- The side wall of a vibration table's base. It stands on a 970 mm square floor plate and carries a deck 140 mm above it.
- The deck is 895 mm square with 22 mm corner radii; the wall ends flush with it.
- The space inside is filled with wet concrete, which stays there.
- Heights from the wall's lower edge: on the left and right sides, two lifting bosses each, with 23.6 mm spigots, 232 mm either side of the middle at 113 mm.
- Two bosses may have to lift the whole 1.3 t: 6.4 kN each, upward.
- On the front, an M20 × 1.5 drain plug, 9 mm long, on a 1.5 mm sealing ring, 275 mm right of the middle at 22 mm. A 26.9 mm pipe meets the inside there.
- Also on the front, two 2 mm grooved pins for a label, 55 mm apart, centred at 72 mm.
- 25 a year, indoors.

The wall has to join floor plate and deck, hold concrete and take a few fittings. Four separate sides would need four corner seams. One strip of S235, laser cut and bent four times, needs a single butt weld. I put it in the middle of the right side, between the boss holes and away from the bends.

The strip is 10 mm thick. That lets the drain plug screw straight into the wall with (9 - 1.5) / 1.5 = 5 turns, without a welded bush. The corners are 22 mm outside and 12 mm inside, which follows the deck and suits a 10 mm plate in the press.

The four boss holes are 24 mm, 0.4 mm over the spigots, so the bosses drop in from inside before welding. The label's pin holes are only 3.5 mm deep and don't break through to the concrete. The boss holes are cut in the flat strip.

The model, in FreeCAD:

```python
"""Shell. One strip with four bends, butt-welded in the middle of the right side. z counts from the floor."""

import FreeCAD as App
import Part
from FreeCAD import Vector

FRONT = 0
RIGHT = 90
LEFT = 270
SIGNS = (1, -1)
M20_FINE = (20, 1.5)
FLOOR_T = 50
BASE = 895
BASE_R = 22
SHELL_T = 10
SHELL_H = 140
RING_U, RING_Z = 232, 163
NUT_SPIGOT = 24
PLUG_AT = (275, 72)
BASE_LABEL_Z = 122
OVAL_PINS = 55
LABEL_PIN = 2
LABEL_DRILL = 3.5


def on_side(side, width, u, z):
    """A place on one side of a square, with its z axis pointing out."""
    turn = App.Placement(Vector(0, 0, 0), App.Rotation(Vector(0, 0, 1), side))
    return turn * App.Placement(Vector(u, -width / 2, z), App.Rotation(Vector(1, 0, 0), 90))


def rounded_block(width, radius):
    """A square block on the floor plate, with rounded upright edges."""
    block = Part.makeBox(width, width, SHELL_H, Vector(-width / 2, -width / 2, FLOOR_T))
    upright = [e for e in block.Edges if e.BoundBox.ZLength > SHELL_H / 2]
    return block.makeFillet(radius, upright)


def hole(place, radius, depth):
    """A drill that goes in from a place, against its z axis."""
    drill = Part.makeCylinder(radius, depth, Vector(0, 0, -depth))
    return drill.transformed(place.toMatrix())


RINGS = [on_side(side, BASE, s * RING_U, RING_Z) for side in (LEFT, RIGHT) for s in SIGNS]
PLUG = on_side(FRONT, BASE, *PLUG_AT)
OVAL_HOLES = [App.Placement(Vector(s * OVAL_PINS / 2, 0, 0), App.Rotation()) for s in SIGNS]
BASE_LABEL = on_side(FRONT, BASE, 0, BASE_LABEL_Z)

shell = rounded_block(BASE, BASE_R).cut(rounded_block(BASE - 2 * SHELL_T, BASE_R - SHELL_T))
holes = [hole(place, NUT_SPIGOT / 2, SHELL_T) for place in RINGS]
holes.append(hole(PLUG, M20_FINE[0] / 2, SHELL_T))
holes += [hole(BASE_LABEL * pin, LABEL_PIN / 2, LABEL_DRILL) for pin in OVAL_HOLES]
shell = shell.cut(holes)

result = shell
Part.show(result)
```
